A standing wheelchair's backrest is tilted up to 8° either way at fitting, then clamped between two plates that are fixed to the lower spine; this is the left one, and 50 a year are needed. From the tilt axis, forward and up, an M8 clamp screw passes at (0, 0) under a 28 mm cap, a second M8 screw comes from the right at (32.8, 22.9) and must end in this plate, and two 8 mm dowels tie it to the lower spine at (−12, −27) and (20, −53). The spine is 20 mm thick, 26 mm friction washers lie round both screws, and the user's weight on the armrests puts up to 500 N m on the pair of plates.

The joint holds by friction, so the plate has to press evenly and stay stiff. I cut it from 10 mm 7075-T6 plate.

The second screw has no nut; it ends in an M8 thread through the plate's full thickness. The plate's edge stays at least 14 mm from the axes of both screws, so the 26 mm washers are fully covered and the 28 mm cap sits on solid plate.

Below the pivot the plate narrows to a leg for the dowels. They stand 41 mm apart, so half of 500 N m loads each with 250 / 0.041 = 6.1 kN, or 76 MPa in an 8 mm bore 10 mm long.

Any play at the dowels would show as a rocking backrest. Their holes are therefore reamed together with the spine they join. The plate is anodised.

CAD program (OpenSCAD, mm):

```openscad
// Left waist cheek.

$fn = 96;

BARREL_SCREW_HOLE = 8.3;
eps = 0.5;

function polar(r, a) = [r * cos(a), r * sin(a)];

function unit(v) = v / norm(v);

// The arc of radius r that rounds corner p, between its neighbours.
function corner_arc(before, p, after, r) =
    let (
        u = unit(p - before),
        v = unit(after - p),
        turn = atan2(cross(u, v), u * v),
        side = sign(turn),
        back = r * tan(abs(turn) / 2),
        centre = p - u * back + side * r * [-u.y, u.x],
        start = atan2(u.y, u.x) - side * 90,
        steps = ceil($fn * abs(turn) / 360)
    )
    [for (i = [0 : steps]) centre + polar(r, start + turn * i / steps)];

// A closed outline through corners [u, v, radius].
module outline(corners) {
    count = len(corners);
    points = [for (c = corners) [c[0], c[1]]];
    polygon([
        for (k = [0 : count - 1])
            each corner_arc(points[(k + count - 1) % count], points[k],
                            points[(k + 1) % count], corners[k][2])
    ]);
}

module drilled(spots, d, t) {
    for (spot = spots)
        translate([spot.x, spot.y, -eps])
            cylinder(d = d, h = t + 2 * eps);
}

CHEEK_T = 10;
WAIST_CLAMP_R = 40;
WAIST_CLAMP_WAY = 35;
WAIST_DOWELS = [[-12, -27], [20, -53]];
WAIST_CLAMP = polar(WAIST_CLAMP_R, WAIST_CLAMP_WAY);
WAIST_CHEEK = [
    [-25, -24, 8], [18, -68, 8], [35, -51, 8], [11, -22, 8],
    [18, -5, 10], [54, 16, 12], [37, 43, 12], [-14, 13, 14]
];

difference() {
    linear_extrude(height = CHEEK_T)
        outline(WAIST_CHEEK);
    drilled([[0, 0]], BARREL_SCREW_HOLE, CHEEK_T);
    drilled(WAIST_DOWELS, 8, CHEEK_T);  // reamed
    drilled([WAIST_CLAMP], 8, CHEEK_T);  // tapped
}
```
